Two covers a year close the body of a small walking combat robot, and each comes off for every battery charge. Measured from the chassis centre and underside, x forward, the cover rests at z = 30, may rise to z = 36 and fits inside spinning gear teeth at radius 76. It must hold three 7 mm wide bearings by their inner rings, upper faces at z = 21, at radius 69 and 90°, 180° and 270°; their 6.97 mm axles reach up to z = 32.2. Feet sweep 70 × 15 mm areas at y = ±34, through the cover. A 44 mm pinion turns at x = 56, up to z = 35. A hex key must reach the power switch at x = −35.2, y = −12.2, and a power lamp inside must be visible. Two controller boards stand loose on their edges below: one 2.5 mm thick at x = 27.6, up to z = 20, the other 1 mm thick at x = −30.2, up to z = 17. Fourteen M2 inserts await the cover's screws: eight at radius 70, at ±37.5°, ±67.5°, ±112.5° and ±157.5°, and six at (13, 2), (−13, 23), (−13, 45) and the same points turned half round. A lock that keeps the weapon still outside the fight snaps into a 5 mm hole at radius 69 and 52.5°. The cover must also hold down two gearbox noses at (13, 23.3) and (−13, −23.3), up to z = 25.5, and press a foam pad onto the battery at (−48, −15). It shuts an 18 mm gate in the battery bay's rear wall, at x = −57, and clears plugs and leads that reach z = 30.4. A hit may put 2 kN through one bearing, half of it into the cover.

The lamp must show, so the cover is clear PETG. It is printed outer face down, with the bosses upward and light infill to save mass, but solid within 15 mm of each axle's centre: half a hit presses the axle on its seat with 1000 N / (6.97 × 11.2 mm) = 13 MPa on average, which would crush light infill. The axle seats are then bored. Printing cannot hold the lands to 0.04 mm, so they are printed 0.2 mm too long and faced in the same setting, until they stand out from the plate 0.04 mm more than the depth measured in the chassis, from where the cover rests down to each bearing.

A 5 mm plate, 150 mm across, has two 80 × 16 mm slots for the feet and a notch of 25 mm radius round the pinion, 3 mm clear of its teeth. Three bosses reach down to the bearings. Each ends in an 11 mm land that touches only the inner ring and is set 0.04 mm low, so the screws nip the ring and keep it from turning. Blind seats 11.8 mm deep shut the axles in without any fastener of their own.

Fourteen 2.6 mm holes take M2 screws with room to spare, because the axles place the cover. Forks hang over the controllers' top edges, so closing the cover also secures the boards. A 3.2 mm hole admits the key.

The part in build123d (millimetres):

```python
"""Cover."""

import math
from build123d import *

HEIGHT = 35  # ring, and chassis over its cover
PLATE = 5  # floor and cover
MID = HEIGHT / 2  # camshafts and rollers
DECK = HEIGHT - PLATE  # underside of the cover
LEAD_IN = 0.4
MODULE = 1
RING_TEETH = 154
PINION_TEETH = 42
PINION_X = MODULE * (RING_TEETH - PINION_TEETH) / 2
BEARING_D = 22
BEARING_W = 7
ROLLER_R = 69
ROLLER_ANGLES = (90, 180, 270)
LAND_D, LAND_H = 11, 0.6  # touches the inner ring only
NIP = 0.04  # the cover's screws spring its lands onto the inner rings
AXLE_L = 30
AXLE_SEAT_D = 7.1
AXLE_FLOAT = 0.6
CHASSIS_R = 75
RIM_ANGLES = (37.5, 67.5, 112.5, 157.5, -157.5, -112.5, -67.5, -37.5)
RIM_SCREW_R = 70
SLOT_L, SLOT_W, SLOT_R = 80, 16, 3
NOTCH_R, NOTCH_CORNER = 25, 3  # the cover's cut-out round the pinion
POST_HEAD = 6  # wall round the insert, flush with the slot
FIT = 0.2  # a side, in printed pockets
KEY_HOLE_D = 3.2  # for the switch's hex key
LOCK_R, LOCK_ANGLE, LOCK_HOLE_D = 69, 52.5, 5
POD_Y = 34
SHAFT_X = 13  # driven shaft at +, second shaft at -
GEARBOX_D = 16
GEARMOTOR_Y = POD_Y - SLOT_W / 2  # the gearbox's face
BLOCK_Y = 2
SADDLE_T, SADDLE_BACK, SADDLE_PLAY, NOSE_PAD_W = 4.6, 0.4, 0.1, 8
COVER_HOLE_D = 2.6  # ISO 273 coarse: the roller axles place the cover
BATTERY_AT = (-48, -15)
BATTERY_W = 16
BALANCE_Y, BALANCE_PLUG = 22, (12.3, 7.8, 4.1)  # JST XH, folded back onto the pack; from the pack's middle
BAY_W = BATTERY_W + 0.6
BAY_SIDE_T = 1.2
BAY_FRONT = BATTERY_AT[0] + BAY_W / 2 + BAY_SIDE_T
BAY_BACK = BATTERY_AT[0] - BAY_W / 2 - BAY_SIDE_T
GATE_W = 18  # lets the rear roller in; a tongue on the cover shuts it
PAD_W = 12
PAD_L = 24
PAD_LAND = 1  # under the cover, to stick it on
HEADROOM = 2  # recess in the cover, over the plugs
ESC_AT, ESC_L, ESC_H, ESC_T = (26.3, -3.5), 27, 15, 2.5
RADIO_AT, RADIO_L, RADIO_H, RADIO_T = (-30.7, -4.4), 26, 12, 1
CONTROLLERS = [(ESC_AT, ESC_L, ESC_H, ESC_T), (RADIO_AT, RADIO_L, RADIO_H, RADIO_T)]
GUIDE_T = 1.6
GUIDE_PLAY = 0.15
FORK_Y, FORK_T, FORK_GRIP = -2.5, 2.4, 2
SWITCH_T = 6.35
SWITCH_AT = (BAY_FRONT + GUIDE_PLAY + SWITCH_T / 2, -12.2)
BOARD_AT = (-48.5, 22.3)
BOARD_R = 1
BOARD_OUTLINE = [(-7.3, -3.5), (13.5, -3.5), (13.5, 2.5), (7.3, 2.5), (7.3, 33.7), (3.5, 33.7), (-7.3, 23.7)]
UP = (Align.CENTER, Align.CENTER, Align.MIN)
DOWN = (Align.CENTER, Align.CENTER, Align.MAX)


def polar(r, angle):
    return r * math.cos(math.radians(angle)), r * math.sin(math.radians(angle))


def both_pods(points):
    """The left pod's places, and the right pod's."""
    return [(side * x, side * y) for side in (1, -1) for x, y in points]


ROLLERS = [polar(ROLLER_R, a) for a in ROLLER_ANGLES]
RIM_SCREWS = [polar(RIM_SCREW_R, a) for a in RIM_ANGLES]
SLOTS = both_pods([(0, POD_Y)])
POST_SCREWS = both_pods([(-SHAFT_X, POD_Y + way * (SLOT_W + POST_HEAD) / 2) for way in (-1, 1)])
SADDLES = both_pods([(SHAFT_X, GEARMOTOR_Y - SADDLE_BACK - SADDLE_T / 2)])
BLOCKS = both_pods([(SHAFT_X, BLOCK_Y)])
COVER_SCREWS = RIM_SCREWS + POST_SCREWS + BLOCKS
SEAT_DEPTH = (AXLE_L + AXLE_FLOAT - BEARING_W) / 2
LOWER_LAND = MID - BEARING_W / 2
UPPER_LAND = MID + BEARING_W / 2 - NIP


def plate_outline():
    """Floor or cover from above, with the slots for the feet."""
    with BuildSketch(mode=Mode.PRIVATE) as plate:
        Circle(CHASSIS_R)
        with Locations(SLOTS):
            RectangleRounded(SLOT_L, SLOT_W, SLOT_R, mode=Mode.SUBTRACT)
    return plate.sketch


def roller_bosses():
    with BuildSketch(mode=Mode.PRIVATE) as bosses:
        with Locations(ROLLERS):
            Circle(BEARING_D / 2)
        Circle(CHASSIS_R, mode=Mode.INTERSECT)
    return bosses.sketch


def board_outline(margin):
    with BuildSketch(mode=Mode.PRIVATE) as outline:
        Polygon(*BOARD_OUTLINE, align=None)
        fillet(outline.vertices(), BOARD_R)
        if margin:
            offset(amount=margin)
    return outline.sketch


def fork(height, thickness):
    """Hangs from z = 0 over the top edge of a board that stands on the floor."""
    width, reach = thickness + 2 * GUIDE_PLAY, DECK - PLATE - height + FORK_GRIP
    with BuildPart(mode=Mode.PRIVATE) as prongs:
        Box(width + 2 * GUIDE_T, FORK_T, reach, align=DOWN)
        with Locations((0, 0, -reach)):
            Box(width, FORK_T, FORK_GRIP + FIT, align=UP, mode=Mode.SUBTRACT)
        chamfer(prongs.edges().filter_by(Axis.Y).group_by(Axis.Z)[0].sort_by(Axis.X)[1:3], LEAD_IN)
    return prongs.part


def axle_seat():
    """The room of a blind seat for a roller axle, from its mouth on z = 0 down."""
    r = AXLE_SEAT_D / 2
    with BuildPart(mode=Mode.PRIVATE) as seat:
        Cylinder(r, SEAT_DEPTH, align=DOWN)
        Cone(r, r + LEAD_IN, LEAD_IN, align=DOWN)
    return seat.part


with BuildPart() as cover:
    with BuildSketch(Plane.XY.offset(DECK)) as top:
        add(plate_outline())
        with Locations((PINION_X + NOTCH_R, 0)):
            SlotCenterToCenter(2 * NOTCH_R, 2 * NOTCH_R, mode=Mode.SUBTRACT)
        fillet(top.vertices().group_by(Axis.X)[-1], NOTCH_CORNER)
    extrude(amount=PLATE)
    with BuildSketch(Plane.XY.offset(DECK)):
        add(roller_bosses())
    extrude(amount=UPPER_LAND + LAND_H - DECK)
    with Locations([Location((x, y, UPPER_LAND), (180, 0, 0)) for x, y in ROLLERS]):
        Cylinder(LAND_D / 2, LAND_H, align=DOWN)
        add(axle_seat(), mode=Mode.SUBTRACT)
    with Locations([(x, y, HEIGHT) for x, y in COVER_SCREWS]):
        Hole(COVER_HOLE_D / 2, PLATE)

    # Key hole, seat of the weapon lock, pads over the gearboxes, forks, the bay's tongue and land, and room for the plugs
    with Locations((*SWITCH_AT, HEIGHT)):
        Hole(KEY_HOLE_D / 2, PLATE)
    with Locations((*polar(LOCK_R, LOCK_ANGLE), HEIGHT)):
        Hole(LOCK_HOLE_D / 2, PLATE)
    with Locations([(x, y, DECK) for x, y in SADDLES]):
        Box(NOSE_PAD_W, SADDLE_T, DECK - MID - GEARBOX_D / 2 - SADDLE_PLAY, align=DOWN)
    for (x, _), _, height, thickness in CONTROLLERS:
        with Locations((x + thickness / 2, FORK_Y, DECK)):
            add(fork(height, thickness))
    with Locations((BAY_BACK + BAY_SIDE_T, 0, DECK)):
        Box(BAY_SIDE_T, GATE_W - 2 * FIT, DECK - LOWER_LAND + LAND_H - FIT, align=(Align.MAX, Align.CENTER, Align.MAX))
        Box(3 * BAY_SIDE_T, GATE_W / 2, DECK - UPPER_LAND - LAND_H, align=(Align.MAX, Align.CENTER, Align.MAX))  # ties it to the boss
    with Locations((*BATTERY_AT, DECK)):
        Box(PAD_W, PAD_L, PAD_LAND, align=DOWN)
    with BuildSketch(Plane.XY.offset(DECK)):
        with Locations(BOARD_AT):
            add(board_outline(0))
        with Locations((BATTERY_AT[0], BATTERY_AT[1] + BALANCE_Y)):
            RectangleRounded(BALANCE_PLUG[0] + 2, BALANCE_PLUG[1] + 4, BOARD_R)
    extrude(amount=HEADROOM, mode=Mode.SUBTRACT)

result = cover.part
```
